The front caster of our classroom robot hangs 6 mm too high to bring the robot level. Two equal pieces, stacked, should fill that gap.

Datum: midway between the caster's two M4 screws, which stand 16 mm apart across the robot and pass through the stack. Below is the caster's flat top, 28.6 mm wide and 13.2 mm from front to back; the pieces should not show beyond it. Above is a flat 3 mm sheet part.

When a hand leans on the nose, the roller pushes up with as much as 46 N, 13 mm ahead of the screws, so the stack is squeezed at one edge. 4,000 pieces a year, used in dry rooms.

Two layers of 3 mm MDF make the 6 mm, so the pieces can be laser-cut from common sheet.

Depth matters more than width. The roller's push tips the caster about the spacer's front edge, and the screws hold it back. I make the spacer 11.5 mm deep, which leaves 0.85 mm to the caster's edge in front and behind. The push then acts 7.25 mm ahead of that edge and the screws 5.75 mm behind it, so they pull with 46 x 7.25 / 5.75 = 58 N together, little for two M4.

The width is 25 mm, which leaves 2.35 mm of wood outside each 4.3 mm hole and keeps the ends 1.8 mm inside the caster's top. The corners are rounded to 4 mm. The shape is symmetrical, so a pupil cannot fit it the wrong way round.

The part in CadQuery (millimetres):

```python
"""Caster spacer."""

import cadquery as cq

SHEET = 3  # MDF
M4_HOLE = 4.3
CASTER_SCREW_X = 8
CASTER_SPACER_SIZE, CASTER_SPACER_R = (25, 11.5), 4


spacer = (
    cq.Workplane("XY")
    .rect(*CASTER_SPACER_SIZE)
    .extrude(SHEET)
    .edges("|Z")
    .fillet(CASTER_SPACER_R)
    .cut(
        cq.Workplane("XY")
        .rarray(2 * CASTER_SCREW_X, 1, 2, 1)
        .circle(M4_HOLE / 2)
        .extrude(SHEET)
    )
)

result = spacer
```
